Along a robot arm the cable harness is gripped at three places, so that each joint twists only its own length of it. The leads lie in a split rubber sleeve. Your part presses that sleeve down and holds it.

All three places offer the same interface: two M4 threads, 46 mm apart, in flat seats at least 12 mm wide. Midway between them the sleeve stands 15.5 mm above the seats. It is 28.5 mm wide and 12 mm long, with 2 mm corners, and wants to be squeezed by about half a millimetre in width and height. A cover leaves 17 mm above the seats at the tightest place.

Loads are small but reverse with every move: the twist and the jerk of up to thirteen leads. Technicians will take it off and refit it. 9,000 a year.

Half a millimetre of squeeze on a 28.5 × 15.5 mm sleeve means an inside of 28 × 15 mm. A strip bent to a hat gives exactly that: when its feet are screwed flat on the seats the squeeze is set, whatever the technician's feel for torque.

The strip is 1 mm stainless 304, laser cut and bent on the brake. It can be taken off repeatedly without a coating to wear. The top reaches 16 mm above the seats, 1 mm below the cover.

It is 12 mm wide, like the sleeve and the narrowest seats. The inside bends have a 1.5 mm radius, which suits the sleeve's 2 mm corners. Each foot has a 4.5 mm hole, 23 mm from the middle, and runs 5.5 mm beyond it, so the whole clamp is 57 mm long.

The model, in CadQuery:

```python
"""Harness clamp."""

import cadquery as cq

CLEARANCE = {2.5: 2.9, 3: 3.4, 4: 4.5, 5: 5.5, 6: 6.6, 8: 9}
# a strip bent to a hat; foot: from a screw to the strip's end
width, height, span, strip, t, foot, m = 28, 15, 46, 12, 1, 5.5, 4

HAT_BEND = 1.5  # inside radius

half, end = width / 2, span / 2 + foot
side = [
    (end, 0), (half, 0), (half, height), (-half, height), (-half, 0), (-end, 0),
    (-end, t), (-half - t, t), (-half - t, height + t), (half + t, height + t), (half + t, t), (end, t),
]
inner, outer = HAT_BEND, HAT_BEND + t


def at_bend(edge):
    """True for an edge away from the strip's ends."""
    return abs(edge.Center().x) < end - t


def between_skins(edge):
    """True for an edge on the inside of a bend."""
    return t / 2 < edge.Center().z < height + t / 2


result = (
    cq.Workplane("XZ")
    .polyline(side)
    .close()
    .extrude(strip / 2, both=True)
    .edges("|Y")
    .filter(lambda e: at_bend(e) and between_skins(e))
    .fillet(inner)
    .edges("|Y")
    .filter(lambda e: at_bend(e) and not between_skins(e))
    .fillet(outer)
    .copyWorkplane(cq.Workplane("XY", origin=(0, 0, t)))
    .rarray(span, 1, 2, 1)
    .hole(CLEARANCE[m])
)
```
